- One side of the fork of a driven, steered wheel; it also keeps feet from the wheel's side.
- Datum: the axle's centre on a flat floor, 152.5 mm above the ground. The wheel is 305 mm in diameter.
- Inner face 71.5 mm from the steering axis. The fork turns ±90°, and the base's edge passes 170 mm from that axis.
- A cross plate, 240 mm long and 12.7 thick, meets the inner face from 169.5 to 182.2 mm above the axle. The bracket over the fork starts at 216 mm, and two fixed stop pins, 12 mm thick and 87 mm from the steering axis, hang from it to 192.5 mm; the fork's sides turn under them.
- The axle's 25 mm bush, 9 mm long, must slide from the datum to 7 mm below it, and bears upward at the datum. A 40 mm washer runs outside.
- Load from the bush: 4.5 kN up, 1.2 kN fore and aft. About half of the latter comes from the wheel's torque, which is held between the bush and the cross plate.
- Stay at least 25 mm off the floor.
- 40 needed a year.

Everything this side must do lies in one plane, so it is a flat laser-cut plate of 7.94 mm mild steel, welded to the cross plate. On the 25 mm bush, 4.5 kN gives 4,500 / (25 × 7.94) = 23 MPa. The bush, 9 mm long, is about a millimetre longer than the plate is thick, so the washer clamps on it and not on the plate.

The slot is 25.3 mm wide and 32 long. Its upper end carries the wheel on a flat floor, and its lower end stops the 7 mm drop. The washer covers its edges.

The plate is 280 mm long and reaches 122 mm below the axle, which leaves 30.5 mm over the floor. A 40 mm radius rounds each lower corner. Its farthest corner swings at 161 mm, inside the base's 170. The top edge rises 8 mm above the cross plate, as a ledge for the weld, and passes 2 mm under the stop pins.

The small lower corners keep shoes from the wheel: the edge stays at 30.5 mm out to 100 mm before and behind the axle, and from there to the plate's ends it is lower than the tyre. A 135 mm radius would let a shoe in: at 100 mm the edge would stand 70 mm over the floor, and the tyre 37 mm.

CAD program (OpenSCAD, mm):

```openscad
// Near fork plate, drawn lying flat: the origin is on the axle's line at the inner face, y points up and z outward.

$fn = 96;

P8 = 7.94;
WHEEL_D = 305;
FORK_L = 280;
FORK_PLATE_TOP = 343;
FORK_NOSE = 122;
FORK_CORNER = 40;  // the lower corners' radius: a large one lets a shoe in to the tyre
TOP_CORNER = 25;
BUSH_D = 25;
SLOT_PLAY = 0.3;
WHEEL_DROP = 7;
eps = 0.01;

half = FORK_L / 2;
top = FORK_PLATE_TOP - WHEEL_D / 2;

module outline() {
    hull()
        for (side = [-1, 1]) {
            translate([side * (half - FORK_CORNER), -FORK_NOSE + FORK_CORNER])
                circle(r = FORK_CORNER);
            translate([side * (half - TOP_CORNER), top - TOP_CORNER])
                circle(r = TOP_CORNER);
        }
}

// an upright slot, centred, with its overall length and width
module slot(length, width) {
    hull()
        for (end = [-1, 1])
            translate([0, end * (length - width) / 2])
                circle(d = width);
}

difference() {
    linear_extrude(height = P8)
        outline();
    translate([0, -WHEEL_DROP / 2, -eps])  // under the axle's washer
        linear_extrude(height = P8 + 2 * eps)
            slot(BUSH_D + WHEEL_DROP, BUSH_D + SLOT_PLAY);
}
```
